At the top of a stacking robot's mast, two threaded M20 rods keep the lift belts tight, and a small welded cap takes their pull. Design the piece that closes this cap and carries the rods' load into its sides. The sides are two upright 12 mm plates, 188 mm apart between their middles and 380 mm long at the top. Midway between them the rods rise, 108 mm either side of the cap's centre. They hang from a steel bar, 330 mm long and 55 mm wide, that lies on top of this piece, and each pulls down with up to 17 kN. Twelve caps a year are built.

The bar presses along the middle, and the side plates carry at the edges, so the roof is a plate that bends across 188 mm. With both rods at their limit, 34 kN x 188 / 4 gives 1.6 kN m. Less its two holes, the plate is 336 mm wide at that line; at 20 mm thick it sees 71 MPa. That is low for S355, and it keeps the belts' anchorage stiff.

The outline is 200 x 380 mm: flush with the outer faces of the side plates, and as long as they are, so the welds run the full length. Two 22 mm holes, 216 mm apart, let the M20 rods pass freely while the belts are drawn tight.

A flat rectangle with two clearance holes comes off the laser complete, with no drilling or milling.

The part in FreeCAD (millimetres):

```python
"""Cap roof."""

import FreeCAD as App
import Part
from FreeCAD import Vector

ROD_D = 20
LIFT_ROD_Y = 108
COLUMN_W = 200
CAP_HALF = 190
CAP_ROOF_T = 20
CLEARANCE = {3: 3.4, 4: 4.5, 6: 6.6, 8: 9, 10: 11, 12: 13.5, 16: 17.5, 20: 22}
UP = Vector(0, 0, 1)
BOTH = (-1, 1)

flat = Part.makeBox(COLUMN_W, 2 * CAP_HALF, CAP_ROOF_T, Vector(-COLUMN_W / 2, -CAP_HALF, 0))
holes = [Part.makeCylinder(CLEARANCE[ROD_D] / 2, CAP_ROOF_T + 2, Vector(0, s * LIFT_ROD_Y, -1), UP) for s in BOTH]

result = flat.cut(holes)
Part.show(result)
```
